- Keeps the heat of an engine's silencer off a polyethylene fuel tank.
- Datum: the point midway between two M4 screws, 32 mm apart across the machine, that hold a level tray; heights are from the tray's top.
- Silencer: its wall is 20 mm behind the datum, from 14.5 to 64.5 mm high and 199 mm wide, at up to 250 °C. From there it reaches 40 mm further back.
- Tank: its wall is 8 mm ahead, 150 mm wide and 130 mm high. A rim on the tray starts 5.8 mm ahead.
- Engine vibration, rain and spray; air passes on both sides.
- It should add little weight, as it sits far forward. 100 a year.

Most of the heat crosses this gap as radiation, so a bright sheet with air on both sides is enough. I use 1 mm 5052 aluminium and leave it bare: paint would absorb heat. This alloy folds without cracking, and the piece weighs about 67 g.

One fold makes a foot and a wall. The wall stands 10 mm behind the screws, 9 mm from the silencer and 18 mm from the tank, so the wider air gap is on the tank's side. The foot ends 5 mm ahead, just short of the tray's rim.

The wall is 200 mm wide, which covers the silencer's whole width. A wall only as wide as the tank is too narrow: the silencer's ends, 24.5 mm further out on each side, radiate past it at a slant. A line from the silencer's front corner past that sheet's edge meets the tank 31 mm from its middle, so the outer 44 mm on each side are exposed. At 112 mm the wall is lower than the tank, but high enough. Over a wall of 100 mm, a line from the silencer's upper front edge passes above the tank's top, but one from its upper rear edge, 60 mm behind the screws, meets the tank 114 mm up, so the silencer's top radiates onto the tank's uppermost 16 mm. Over 112 mm that second line reaches the tank's wall at 130 mm, its full height.

The upper corners are rounded to 10 mm. Both screws already hold the tray, so the shield needs none of its own.

The model, in FreeCAD:

```python
"""Heat shield."""

import math
import FreeCAD as App
import Part
from FreeCAD import Vector

RIGHT = Vector(1, 0, 0)
UP = Vector(0, 0, 1)
SIDES = (1, -1)
CLEAR = {3: 3.4, 4: 4.5, 5: 5.5, 6: 6.6}
TRAY_SCREW_X = 16
SHIELD, SHIELD_WIDE, SHIELD_HIGH, SHIELD_BACK, SHIELD_TOE, SHIELD_BEND = 1, 200, 112, 10, 5, 1.5  # hides the whole silencer from the tank


def make_heat_shield():
    """Bright sheet between the silencer and the fuel tank, on the tray's rear screws"""
    back = -SHIELD_BACK - SHIELD
    bend_y, bend_z = -SHIELD_BACK + SHIELD_BEND, SHIELD + SHIELD_BEND

    def at(y, z):
        return Vector(-SHIELD_WIDE / 2, y, z)

    def bend(start, radius, end):
        reach = radius * math.sqrt(0.5)
        return Part.Arc(start, at(bend_y - reach, bend_z - reach), end).toShape()

    toe_low, toe_high = at(SHIELD_TOE, 0), at(SHIELD_TOE, SHIELD)
    inner_foot, inner_wall = at(bend_y, SHIELD), at(-SHIELD_BACK, bend_z)
    inner_top, outer_top = at(-SHIELD_BACK, SHIELD_HIGH), at(back, SHIELD_HIGH)
    outer_wall, outer_foot = at(back, bend_z), at(bend_y, 0)
    profile = Part.Wire([
        Part.makeLine(toe_low, toe_high),
        Part.makeLine(toe_high, inner_foot),
        bend(inner_foot, SHIELD_BEND, inner_wall),
        Part.makeLine(inner_wall, inner_top),
        Part.makeLine(inner_top, outer_top),
        Part.makeLine(outer_top, outer_wall),
        bend(outer_wall, SHIELD_BEND + SHIELD, outer_foot),
        Part.makeLine(outer_foot, toe_low),
    ])
    shield = Part.Face(profile).extrude(RIGHT * SHIELD_WIDE)

    top_corners = [e for e in shield.Edges
                   if e.CenterOfMass.z > SHIELD_HIGH - 0.01
                   and abs(e.CenterOfMass.x) > SHIELD_WIDE / 2 - 0.01]
    shield = shield.makeFillet(10, top_corners)

    for s in SIDES:
        shield = shield.cut(Part.makeCylinder(CLEAR[4] / 2, SHIELD, Vector(s * TRAY_SCREW_X, 0, 0), UP))
    return shield


result = make_heat_shield()
Part.show(result)
```
